One dial face serves three gauges in a car instrument cluster, lit from behind. Datum, mm: its front, z=0, midway between main hubs; y up.

It lies in a recess 0.5 deep. The right half has corners (x,y,radius) (8,82,2), (8,66,2), (45,66,8), (53,58,8), (138,58,55), (138,-58,55), with 0.2 to spare. Pegs Ø4 stand at (±47,52).

Through it pass pointer stems at (±80,0) and (0,39), with light for the pointers around them; caps Ø13.4 and Ø10.6 cover these places. Also through it pass a stalk collar Ø8 at (34,-45) and bosses Ø6.4 at (±45,-50). The display shows 34x45 at (0,-17.5).

Pointers reach radius 38 and 15.2, and sweep 250° (8 and 10 divisions) and 180° (4). White light troughs lie behind radii 37-51 and 8.4-21. Lamp cells: five Ø10 per main gauge at radius 25, every 35° from 200° to 340° (anticlockwise from +x), two Ø13 at (±34,50). Dust must not pass the scales. We have no screen printing. 85 °C; 300,000 yearly.

Light must come through the scales but dust must not, so the scales can't be slots. I use a closed film of milky polycarbonate, 0.5 mm thick to fill the recess. It spreads the light of the separate LEDs and stands 85 °C.

The film is die-cut and coated black, with the lamp cells masked. The cells then get a thin smoked coat. A 90° graver then opens the scales: V-lines 0.25 mm deep, half the film, and 0.5 mm wide at the face. Without printing, this gives sharp lines. With bare ticks the driver couldn't read a speed, tell the ten round lamps apart or see which end of the fuel scale is empty, so the same graver cuts figures and symbols too. The main ticks carry 0 to 8 (thousand turns a minute) on the left gauge and 0 to 200 (km/h) on the right. These figures are 3 mm high between radii 37.5 and 40.5, turned with the ticks, where the trough lights them and the pointer covers only their inner 0.5 mm.

A symbol is cut through the smoked coat of each Ø10 cell, within Ø9. From left to right they are engine, oil pressure, charging, coolant and low fuel on the left gauge, and brake fault, parking brake, main beam, dipped beam and rear fog lamp on the right. The brief names neither the lamps nor the scales' ends, so I ask the board's designer to wire the lamps in this order, each in its usual colour, and to set the gauges to these figures.

An E (left) and an F (right) stand below the fuel scale's end ticks: upright, 3 mm high and 2 mm wide, centred 14 mm to either side of the fuel hub and 3.5 mm below it. There the fuel trough lights them and the pointer doesn't cover them.

The main ticks start at radius 41.3, 3.3 mm outside the pointer's tip, and run to a band between 47 and 50, all over the trough. The fuel ticks start at 13.6.

The hub holes are Ø11.2 and Ø8.4. They pass light to the pointers, and the caps overlap them by 1.1 mm all round. Peg holes have 0.2 mm of play each side, the collar's hole 1 mm. One sheet keeps all three scales in register.

CAD program (FreeCAD, mm):

```python
"""Dial."""

import FreeCAD as App
import Part
from FreeCAD import Vector
from math import asin, cos, degrees, radians, sin, sqrt

PLAY = 0.2
SIDES = (-1, 1)
HUB_X, FUEL_Y = 80, 39
TACHO, SPEEDO, FUEL = (-HUB_X, 0), (HUB_X, 0), (0, FUEL_Y)
SWEEP, FUEL_SWEEP = 250, 180  # of the scales
LOBE_X, LOBE_Y, LOBE_R = 138, 58, 55  # dial and housing round the main gauges
SCALES = {"tacho": (TACHO, SWEEP, 8, 41.3, 43.8, (47, 50)), "speedo": (SPEEDO, SWEEP, 10, 41.3, 43.8, (47, 50)), "fuel": (FUEL, FUEL_SWEEP, 4, 13.6, 14.6, (17.2, 20.2))}
TICK_W, ENGRAVE = 2, 0.25
DIAL_T = 0.5
DIAL_CORNERS = [(8, 82, 2), (8, 66, 2), (45, 66, 8), (53, LOBE_Y, 8), (LOBE_X, LOBE_Y, LOBE_R), (LOBE_X, -LOBE_Y, LOBE_R)]  # x, y, radius
DIAL_PEGS = [(s * 47, 52) for s in SIDES]
DIAL_PEG_D = 4
WINDOW_W, WINDOW_H, WINDOW_Y = 34, 45, -17.5
LONG, SHORT = (38, 13.2), (15.2, 10.4)
STALK_AT = (34, -45)
COLLAR_D = 8
SCREWS = [(s * x, y) for s in SIDES for x, y in ((60, 64), (45, -50))]
WELL_D = 7
LAMP_R, LAMP_ANGLES = 25, range(200, 341, 35)

# Figures: each line joins two points of a 3 x 3 grid, numbered by rows from the lower left
FIGURES = {"0": "17 79 93 31", "1": "28 48", "2": "79 96 64 41 13", "3": "79 93 31 64", "4": "74 46 93", "5": "97 74 46 63 31",
           "6": "97 71 13 36 64", "7": "79 93", "8": "17 79 93 31 46", "E": "17 79 46 13", "F": "17 79 46"}
FIGURE_W, FIGURE_H, FIGURE_PITCH, FIGURE_R = 1.5, 2.5, 2.6, 39  # to the middles of the lines; their width makes a figure 2 x 3
FIGURE_STEPS = {"tacho": 1, "speedo": 20}  # thousand turns a minute and km/h in a division
FUEL_LETTERS = {"E": (-14, -3.5), "F": (14, -3.5)}  # from the fuel hub
OVERRUN = 0.2  # of a straight cut past its ends, to fill the corners

# Lamp symbols: paths of straight lines about the middle of each cell
BRAKE = [[(1, 2.4), (2.4, 1), (2.4, -1), (1, -2.4), (-1, -2.4), (-2.4, -1), (-2.4, 1), (-1, 2.4), (1, 2.4)],
         *[[(s * 3.1, 2), (s * 3.7, 1), (s * 3.7, -1), (s * 3.1, -2)] for s in SIDES]]
HEADLAMP = [(0.2, 2.2), (0.2, -2.2), (1.8, -2.2), (3.2, -0.8), (3.2, 0.8), (1.8, 2.2), (0.2, 2.2)]
SYMBOLS = [
    # left gauge: engine, oil pressure, charging, coolant, low fuel
    [[(-2, 1.2), (1, 1.2), (2, 0.2), (2, -1.8), (-1, -1.8), (-2, -0.8), (-2, 1.2)], [(-0.5, 1.2), (-0.5, 2.2)], [(-1.7, 2.2), (0.7, 2.2)],
     [(-2, 0.2), (-3.2, 0.2)], [(-3.2, 1.2), (-3.2, -0.8)], [(2, -0.8), (3.2, -0.8)], [(3.2, 0.2), (3.2, -1.8)]],
    [[(-3.4, 0.6), (1, 0.6)], [(-2, 0.6), (-2, -1.4), (1, -1.4), (1, 0.6)], [(-3.4, 0.6), (-2, -0.6)], [(1, -0.6), (3, 0.9)],
     [(3.4, -0.4), (3.4, -0.9)], [(-0.5, 0.6), (-0.5, 1.5)], [(-1.2, 1.5), (0.2, 1.5)]],
    [[(-3, -2), (3, -2), (3, 1.5), (-3, 1.5), (-3, -2)], [(-2, 1.5), (-2, 2.3)], [(2, 1.5), (2, 2.3)],
     [(-2.1, -0.25), (-0.9, -0.25)], [(0.9, -0.25), (2.1, -0.25)], [(1.5, -0.85), (1.5, 0.35)]],
    [[(0, 3), (0, -0.6)], [(0, 2.4), (1.2, 2.4)], [(0, 1.4), (1.2, 1.4)], [(0, 0.4), (1.2, 0.4)], [(-0.7, -0.6), (0.7, -0.6)],
     [(-3.2, -2.2), (-1.6, -1.4), (0, -2.2), (1.6, -1.4), (3.2, -2.2)]],
    [[(-2, -2.2), (-2, 2.2), (0.8, 2.2), (0.8, -2.2)], [(-2.8, -2.2), (1.4, -2.2)], [(-2, 0.6), (0.8, 0.6)],
     [(0.8, -0.4), (1.9, -0.4), (1.9, -1.4), (3, -1.4), (3, 1.2), (2, 2.2)]],
    # right gauge: brake fault, parking brake, main beam, dipped beam, rear fog lamp
    [*BRAKE, [(0, 1.2), (0, -0.2)], [(0, -1.1), (0, -1.3)]],
    [*BRAKE, [(-0.6, -1.3), (-0.6, 1.3), (0.7, 1.3), (0.7, 0), (-0.6, 0)]],
    [HEADLAMP, *[[(-0.8, y), (-3.4, y)] for y in (1.8, 0.6, -0.6, -1.8)]],
    [HEADLAMP, *[[(-0.8, y), (-3.2, y - 0.7)] for y in (1.9, 0.7, -0.5, -1.7)]],
    [[(-x, y) for x, y in HEADLAMP], *[[(0.8, y), (3.4, y)] for y in (1.4, 0, -1.4)], [(1.8, 2.4), (2.4, 0.8), (1.8, -0.8), (2.4, -2.4)]],
]


def plate(corners, thickness):
    """A symmetric plate, its top at z = 0, from the rounded corners (x, y, radius) of its right half."""
    corners = [*corners, *[(-x, y, r) for x, y, r in reversed(corners)]]
    outline = Part.makePolygon([Vector(x, y, 0) for x, y, r in [*corners, corners[0]]])
    body = Part.Face(outline).extrude(Vector(0, 0, -thickness))
    for x, y, r in corners:
        corner = Vector(x, y, -thickness / 2)
        edge = min(body.Edges, key=lambda e: e.CenterOfMass.distanceToPoint(corner))
        body = body.makeFillet(r, [edge])
    return body


def scale_lines(sweep, tick_r, half_r, band):
    """The band's two edges, the U of a main tick, and a half tick, about the scale's hub. The ticks lie along +x."""
    zero, u = 90 + sweep / 2, TICK_W / 2
    edges = []
    for r in band:
        extra = degrees(asin(u / r))
        edges.append(Part.Wire(Part.makeCircle(r, Vector(0, 0, 0), Vector(0, 0, 1), zero - sweep - extra, zero + extra)))
    end = sqrt(band[1] ** 2 - u ** 2)
    upper, lower = Vector(tick_r + u, u, 0), Vector(tick_r + u, -u, 0)
    tick = Part.Wire([
        Part.LineSegment(Vector(end, u, 0), upper).toShape(),
        Part.Arc(upper, Vector(tick_r, 0, 0), lower).toShape(),
        Part.LineSegment(lower, Vector(end, -u, 0)).toShape(),
    ])
    half = Part.makePolygon([Vector(band[0], 0, 0), Vector(half_r, 0, 0)])
    return edges, tick, half


def groove(line):
    """The cut of a 90 degree graver along a line."""
    edge = line.Edges[0]
    start = edge.valueAt(edge.FirstParameter)
    up = Vector(0, 0, 1)
    side = edge.tangentAt(edge.FirstParameter).cross(up)
    tip = start - up * ENGRAVE
    left = start + up * ENGRAVE - side * (2 * ENGRAVE)
    right = start + up * ENGRAVE + side * (2 * ENGRAVE)
    profile = Part.makePolygon([tip, left, right, tip])
    return line.makePipeShell([profile], True, False, 1)


def around(hub, start, step, count, tool):
    """Copies of a tool turned about a hub."""
    return [
        tool.rotated(Vector(0, 0, 0), Vector(0, 0, 1), start + k * step).translated(Vector(*hub, 0))
        for k in range(count)
    ]


def figure(sign):
    """The lines of a figure or letter, about its middle."""
    points = {str(n + 1): ((n % 3 - 1) * FIGURE_W / 2, (n // 3 - 1) * FIGURE_H / 2) for n in range(9)}
    return [[points[p] for p in line] for line in FIGURES[sign].split()]


def mark(lines, hub, shift, turn=0):
    """The cuts of straight lines that are shifted from a hub and then turned about it."""
    tools = []
    for ends in lines:
        start, end = [Vector(x + shift[0], y + shift[1], 0) for x, y in ends]
        more = (end - start).normalize() * OVERRUN
        tool = groove(Part.makePolygon([start - more, end + more]))
        tools.append(tool.rotated(Vector(0, 0, 0), Vector(0, 0, 1), turn).translated(Vector(*hub, 0)))
    return tools


DIAL_HOLES = [(TACHO, LONG[1] - 2), (SPEEDO, LONG[1] - 2), (FUEL, SHORT[1] - 2), (STALK_AT, COLLAR_D + 2),
              *[(at, DIAL_PEG_D + 2 * PLAY) for at in DIAL_PEGS], *[(at, WELL_D + 2 * PLAY) for at in SCREWS if at[1] < 0]]

# One closed, milky film: it spreads the light behind the scales and over each lamp cell. Its face is black, and smoked over the cells.
dial = plate(DIAL_CORNERS, DIAL_T)
window = plate([(WINDOW_W / 2, WINDOW_Y + s * WINDOW_H / 2, 1) for s in SIDES], DIAL_T)
dial = dial.cut(window)
for at, d in DIAL_HOLES:
    dial = dial.cut(Part.makeCylinder(d / 2, DIAL_T, Vector(*at, -DIAL_T)))

for hub, span, divisions, *radii in SCALES.values():
    edges, tick, half = scale_lines(span, *radii)
    zero, step = 90 + span / 2, span / divisions
    for edge in edges:
        dial = dial.cut(groove(edge).translated(Vector(*hub, 0)))
    dial = dial.cut(around(hub, zero, -step, divisions + 1, groove(tick)))
    dial = dial.cut(around(hub, zero - step / 2, -step, divisions, groove(half)))

# figures at the main ticks, letters at the fuel scale's ends, symbols on the lamp cells
marks = [mark(figure(sign), FUEL, shift) for sign, shift in FUEL_LETTERS.items()]
for name, unit in FIGURE_STEPS.items():
    hub, span, divisions, *_ = SCALES[name]
    for k in range(divisions + 1):
        number = str(k * unit)
        for n, sign in enumerate(number):
            shift = ((n - (len(number) - 1) / 2) * FIGURE_PITCH, FIGURE_R)
            marks.append(mark(figure(sign), hub, shift, span / 2 - k * span / divisions))
for n, paths in enumerate(SYMBOLS):
    angle = radians(LAMP_ANGLES[n % 5])
    cell = (LAMP_R * cos(angle), LAMP_R * sin(angle))
    lines = [ends for path in paths for ends in zip(path, path[1:])]
    marks.append(mark(lines, (TACHO, SPEEDO)[n // 5], cell))

# Lines that meet are cut one after the other
for k in range(max(len(tools) for tools in marks)):
    dial = dial.cut([tools[k] for tools in marks if k < len(tools)])

result = dial
Part.show(result)
```
